Spotters read a small white quadcopter's heading from 15 m, and a coloured wing on its left flank is to help them. It bolts to the flat outer face of a leg. From that face, level with the top of the propeller guard and with y toward the tail, two M2 x 10 screws stand out 7.5 mm at (y, z) = (-3.5, -12.5) and (3, -19). Each takes a hand-turned nut 3.6 mm thick and 7 mm across. The guard's ring bulges out to 3.5 mm from the face at y = 35, between z = 0 and -4. Nothing may stand out more than 16 mm. It breaks often and must be cheap; 20 a year go on new craft.

PLA is cheap, prints in bright colours and is stiff enough for a piece that carries only air and its own weight. It softens in a hot car, which I accept for a throwaway part.

A 2.4 mm foot covers both screws. Bosses 4 mm high bring the nuts' outer faces to 7.6 mm, just past the screw ends, so each nut gets almost its whole thread.

The blade stands up from the foot, swept back and leaning out by 16°. Its chord shrinks from 27 mm to 5.5 mm, which gives it a clear pointing direction from the side. The tip reaches 8.2 mm from the leg and clears the ring. The trailing edge is blunt at 1.2 mm so that it prints cleanly. The wing is built on its foot, with supports under the blade.

The model, in FreeCAD:

```python
"""Left wing. Swept blade on a foot that is screwed to the leg; origin in the leg's outer face, level with the guard's top."""

import math
import FreeCAD as App
import Part
from FreeCAD import Vector

M2_CLEAR = 2.4
TRAILING_EDGE = 1.2  # thickness of the blade's blunt tail
WING_SCREWS = [(-3.5, -12.5), (3, -19)]  # y and z from the guard's top
WING_BASE_T, WING_BOSS_D, WING_BOSS_L = 2.4, 4.5, 4
WING_NOSE = (2.9, -7.6, -4.3)  # leading edge of the root, from the leg's outer face and the guard's top
WING_FOOT_RIM, WING_FOOT_R = 4, 1.2
WING_INCIDENCE, WING_LEAN = 22, 16
WING_SECTIONS = [(-1.5, -0.5, 27, 3.6), (13, 20.5, 13.5, 2.8), (15, 24, 10, 2.4), (16, 27.5, 5.5, 1.8)]  # span, sweep, chord, thickness


def polar(radius, angle):
    return radius * math.cos(math.radians(angle)), radius * math.sin(math.radians(angle))


def aerofoil(plane, chord, thickness):
    """A printable section, from its round nose at the plane's origin along x to a blunt tail."""
    nose = 0.7 * thickness
    ellipse = Part.Ellipse(Vector(nose, 0, 0), nose, thickness / 2)
    arc = Part.Arc(ellipse, math.pi / 2, 3 * math.pi / 2).toShape()
    outline = Part.makePolygon([
        Vector(nose, -thickness / 2, 0),
        Vector(chord, -TRAILING_EDGE / 2, 0),
        Vector(chord, TRAILING_EDGE / 2, 0),
        Vector(nose, thickness / 2, 0),
    ])
    section = Part.Wire([arc] + outline.Edges)
    section.Placement = plane
    return section


_, nose_y, nose_z = WING_NOSE
along = Vector(0, *polar(1, -WING_INCIDENCE))
span = Vector(0, *polar(1, 90 - WING_INCIDENCE)) * math.cos(math.radians(WING_LEAN)) + Vector(math.sin(math.radians(WING_LEAN)), 0, 0)
nose = Vector(*WING_NOSE)
tail = nose + along * WING_SECTIONS[0][2]

(_, front_z), (rear_y, rear_z) = WING_SCREWS
heel = rear_z - WING_FOOT_RIM
corners = [(nose_y, nose_z), (nose_y, front_z - WING_FOOT_RIM / 2), (rear_y - WING_FOOT_RIM / 2, heel), (rear_y + WING_FOOT_RIM, heel), (tail.y, tail.z)]
outline = Part.makePolygon([Vector(0, y, z) for y, z in corners + corners[:1]])
foot = Part.Face(outline).extrude(Vector(WING_BASE_T, 0, 0))
foot = foot.makeFillet(WING_FOOT_R, [e for e in foot.Edges if abs(e.CenterOfMass.x - WING_BASE_T / 2) < 1e-4])

turn = App.Rotation(along, span.cross(along), span)
blade = Part.makeLoft([aerofoil(App.Placement(nose + span * rise + along * sweep_back, turn), chord, thickness)
                       for rise, sweep_back, chord, thickness in WING_SECTIONS], True, True)

bosses = [Part.makeCylinder(WING_BOSS_D / 2, WING_BOSS_L, Vector(0, y, z), Vector(1, 0, 0)) for y, z in WING_SCREWS]
holes = [Part.makeCylinder(M2_CLEAR / 2, WING_BOSS_L, Vector(0, y, z), Vector(1, 0, 0)) for y, z in WING_SCREWS]
wing = foot.fuse(blade).removeSplitter()
wing = wing.multiFuse(bosses).removeSplitter()
wing = wing.cut(holes).removeSplitter()

result = wing
Part.show(result)
```
